The front body of a driverless flatbed is a weatherproof cover over a welded frame with electronics inside. It is open at the bottom and back. 40 a year, with little money for tools.

Datum: floor under the front axle; x left, y aft, z up.

- Frame to cover: x ±450 and from y = −200 up to z = 696; above that x ±420, y −165 to 253, up to z = 1,288.
- Lower edge meets the front skirt at z = 461: half width 497, nose at y = −351.
- Wheel-arch flares meet its sides at a 330 mm radius about the axle, at z = 270. Round the nose's corners they reach further, to y = −279 at z = 461.
- The sides are glued with 2 mm beads to brackets at y = −95 and 130. Their faces are at x = ±480 at z = 746 and lean inward 4.8°.
- Back panel at y = 256, curving with a 90 mm radius into the deck at z = 703. Rubber trim caps the rim.
- Under the deck it meets the rear body at y = 355.
- Two 60 mm posts pass the roof at x = ±362, y = 27, each through a rubber seal glued under the roof.
- A light's cable enters at the nose, z = 469, behind the light, which is glued over the joint with the skirt.
- Rain, −20 to 60 °C, 200 N of leaning.

At 40 a year a forming plug is affordable and an injection mould isn't. The shell is drawn in ABS over an upright plug, trimmed and painted. The mean wall is 4 mm; how thin the corners get is to be measured on the first pieces.

It must lift off the plug, so every wall widens downward. The sides lean 4.8° above a crease at z = 668, parallel to the brackets, and the nose 8.6°. Below the crease all lean 1.2°, to meet the skirt. The roof is at 1,322 mm with a 34 mm edge radius, as a sharp edge would thin the sheet.

The plug runs on behind the trim line, so the rim is cut from fully formed wall. Trimming follows the neighbours: arches at 332 mm radius, opening to y = −287 at the lower edge round the nose's corners, and the back rim 3 mm short of the back panel's face, for the trim's cap. The arches clear the flares by 2 mm at the wall's outer face, but by only 0.2 mm at its inner edge, as the flares rise inward. Trimming and paint can use that up, so the inner edge must be bevelled by 2 mm, which leaves 1 mm. The 63 mm roof holes give each post 1.5 mm all round. A 6 mm hole passes the light's cable.

The part in FreeCAD (millimetres):

```python
"""Tower shell."""

import math
import FreeCAD as App
import Part
from FreeCAD import Vector

TYRE_R = 270
AXLE_Z = TYRE_R
WALL = 4
BELT_Z = 461
CREASE_Z = 668
DECK_Z = 703
ROOF_Z = 1322
BODY_X, NOSE_Y, TAIL_Y = 493, -347, 1868  # at the crease
NOSE_R, TAIL_R = 150, 130  # corners in plan, at the crease
ROOF_CORNER_R, ROOF_EDGE_R = 120, 34
SKIRT_LEAN, SIDE_LEAN, NOSE_LEAN = 1.2, 4.8, 8.6  # degrees: under the crease, and over it
BACK_Y, SWEEP_R = 256, 90  # the tower's back, and its sweep into the deck
JOINT_GAP = 0.18
SEAM_Y = 355  # filled joint with the rear body
FLARE_X = 548
ARCH_R = 332  # cut over the wheel, just clear of the flare
ARCH_BLEND_Y = 165
ARCH_NOSE_Y = 287
EDGING_CAP = 3
BAR_Y = 27
POST_X = 362
POST_D = 60
MID_ARC = 1 - math.sqrt(0.5)  # from a square corner to the middle of its rounding, per radius


def tan(degrees):
    return math.tan(math.radians(degrees))


def cos(degrees):
    return math.cos(math.radians(degrees))


def line(a, b):
    return Part.LineSegment(a, b).toShape()


def arc(a, b, c):
    return Part.Arc(a, b, c).toShape()


def body_x(z, inset=0):
    """Half the body's width at a height."""
    lean = SIDE_LEAN if z > CREASE_Z else SKIRT_LEAN
    return BODY_X - (z - CREASE_Z) * tan(lean) - inset / cos(lean)


def body_plan(z, inset=0, tail=TAIL_Y):
    """The body's outline at a height."""
    rise, half = z - CREASE_Z, body_x(z, inset)
    lean = NOSE_LEAN if rise > 0 else SKIRT_LEAN
    nose = NOSE_Y + rise * tan(lean) + inset / cos(lean)
    back = tail + half - BODY_X
    nose_r = NOSE_R - inset - (NOSE_R - ROOF_CORNER_R) * rise / (ROOF_Z - CREASE_Z) if rise > 0 else NOSE_R + half - BODY_X
    tail_r = TAIL_R + half - BODY_X
    nose_m, tail_m = MID_ARC * nose_r, MID_ARC * tail_r
    p = [Vector(x, y, z) for x, y in (
        (-half + nose_r, nose),
        (half - nose_r, nose),
        (half - nose_m, nose + nose_m),
        (half, nose + nose_r),
        (half, back - tail_r),
        (half - tail_m, back - tail_m),
        (half - tail_r, back),
        (-half + tail_r, back),
        (-half + tail_m, back - tail_m),
        (-half, back - tail_r),
        (-half, nose + nose_r),
        (-half + nose_m, nose + nose_m),
    )]
    return Part.Wire([
        line(p[0], p[1]), arc(p[1], p[2], p[3]),
        line(p[3], p[4]), arc(p[4], p[5], p[6]),
        line(p[6], p[7]), arc(p[7], p[8], p[9]),
        line(p[9], p[10]), arc(p[10], p[11], p[0]),
    ])


def hull(inset, bottom, top, edge_r, tail=TAIL_Y):
    """The body as a solid between two heights, inset from its skin, with its upper edge rounded."""
    heights = [bottom, CREASE_Z, top - inset]
    solid = Part.makeLoft([body_plan(z, inset, tail) for z in heights], True, True)
    upper = [e for e in solid.Edges if e.CenterOfMass.z > top - inset - 1]
    return solid.makeFillet(edge_r - inset, upper)


def across(edges):
    """A solid right across the body, from a profile drawn at x = -FLARE_X."""
    return Part.Face(Part.Wire(edges)).extrude(Vector(2 * FLARE_X, 0, 0))


def arch_cut(axle_y, reach):
    """The cut in the painted body over a wheel; reach points toward the body's corner."""
    way, rise = math.copysign(1, reach), BELT_Z - AXLE_Z
    axle = Vector(-FLARE_X, axle_y, AXLE_Z)
    start = Vector(-FLARE_X, axle_y - way * math.sqrt(ARCH_R**2 - rise**2), BELT_Z)
    crown = axle + Vector(0, 0, ARCH_R)
    blend = axle + Vector(0, way * ARCH_BLEND_Y, math.sqrt(ARCH_R**2 - ARCH_BLEND_Y**2))
    end = Vector(-FLARE_X, axle_y + reach, BELT_Z)
    # the second arc is tangent to the first, so its centre lies on the line from blend through the axle
    inward = (axle - blend) * (1 / ARCH_R)
    chord = end - blend
    radius = chord.dot(chord) / (2 * chord.dot(inward))
    centre = blend + inward * radius
    out = (blend + end) * 0.5 - centre
    middle = centre + out * (radius / out.Length)
    return across([
        arc(start, crown, blend),
        arc(blend, middle, end),
        line(end, axle),
        line(axle, start),
    ])


def load_space(depth):
    """All that lies over the deck and behind the tower, sunk into both by depth."""
    y, z, r = BACK_Y - depth, DECK_Z - depth, SWEEP_R + depth
    far_y, far_z = y + TAIL_Y + 2 * depth, z + ROOF_Z + 2 * depth
    p = [Vector(-FLARE_X, *yz) for yz in (
        (y, z + r),
        (y + MID_ARC * r, z + MID_ARC * r),
        (y + r, z),
        (far_y, z),
        (far_y, far_z),
        (y, far_z),
    )]
    return across([
        arc(p[0], p[1], p[2]),
        line(p[2], p[3]),
        line(p[3], p[4]),
        line(p[4], p[5]),
        line(p[5], p[0]),
    ])


TOWER_TOOL_Y = 620  # the forming tool runs on behind the trim line
ROOF_HOLE_D = POST_D + 3
STRIP_LEAD_Z, STRIP_LEAD_D = BELT_Z + 8, 6  # the hole behind the light strip


def make_tower_shell():
    outer = hull(0, BELT_Z, ROOF_Z, ROOF_EDGE_R, TOWER_TOOL_Y)
    inner = hull(WALL, BELT_Z - 20, ROOF_Z, ROOF_EDGE_R, TOWER_TOOL_Y)
    shell = outer.cut(inner)
    behind = Part.makeBox(2 * FLARE_X, TOWER_TOOL_Y, 2 * ROOF_Z, Vector(-FLARE_X, SEAM_Y - JOINT_GAP, 0))
    cuts = [behind, load_space(EDGING_CAP), arch_cut(0, -ARCH_NOSE_Y)]
    for side in (1, -1):
        cuts.append(Part.makeCylinder(ROOF_HOLE_D / 2, 4 * WALL, Vector(side * POST_X, BAR_Y, ROOF_Z - 2 * WALL)))
    cuts.append(Part.makeCylinder(STRIP_LEAD_D / 2, 6 * WALL, Vector(0, NOSE_Y - 3 * WALL, STRIP_LEAD_Z), Vector(0, 1, 0)))
    for cut in cuts:
        shell = shell.cut(cut)
    return shell


result = make_tower_shell()
Part.show(result)
```
